In a robot's wrist, a thin steel cup transmits the flange's torque, up to 74 N m. The cup's floor has a boss, 32 mm outside and 4.3 thick, with a 16 mm bore. Eight M3 cap screws, class 12.9, on a 24 mm circle go through it into the flange's hub. Between boss and hub lies a diamond-coated friction shim, 0.15 mm thick. We want something under those screw heads that spreads their pressure over the boss and can be dropped in from the cup's open end, 24 mm above the boss.

From the boss's face upwards there are 10 mm free for this piece and the 3 mm heads together. Above that a rotor turns at 3,000 rpm in grease. Nothing loose may be left in there. Volume is 300 a year.

Eight loose washers at the bottom of a cup are easy to lose, and a lost one would meet the rotor. A single ring does their job and goes in with one move.

It copies the boss: 32 mm outside, 16.2 mm bore, and eight 3.4 mm holes on the 24 mm circle. So it supports the heads over the boss's full width and overhangs nowhere. The screws themselves centre it.

At 2 mm thick it is stiff enough to spread the load of M3 heads, and with them takes 5 of the 10 mm that are free. The screws have to clamp hard, as friction carries 74 / 0.012 = 6.2 kN at their circle. Eight of them at about 4 kN each press with 32 kN, so the joint needs a friction coefficient of 6.2 / 32 = 0.19. Bare steel gives only some 0.15, so the joint relies on the coated shim under the boss.

The ring is flat, so it is laser-cut from S235 sheet with all its holes. Tumbling takes off the burrs, which would otherwise end up in the grease, and blackening finishes it.

The part in CadQuery (millimetres):

```python
"""Cup ring."""

import math
import cadquery as cq

CLEAR = {3: 3.4, 4: 4.5, 5: 5.5, 6: 6.6, 8: 9, 10: 11, 12: 13.5, 16: 17.5}


def polar(r, angle):
    return (r * math.cos(math.radians(angle)), r * math.sin(math.radians(angle)))


def circle_of(pcd, count, first=None):
    """A bolt circle; it straddles the axes unless the first angle is given."""
    return [polar(pcd / 2, (180 / count if first is None else first) + 360 * k / count) for k in range(count)]


CUP_HOLES = circle_of(24, 8)
CUP_BORE = 16
CUP_BOSS = 32
CUP_RING_T = 2
thickness = CUP_RING_T

ring = (
    cq.Workplane("XY")
    .circle(CUP_BOSS / 2)
    .circle(CUP_BORE / 2 + 0.1)
    .extrude(thickness)
    .faces(">Z")
    .workplane(origin=(0, 0, thickness))
    .pushPoints(CUP_HOLES)
    .hole(CLEAR[3])
)

result = ring
```
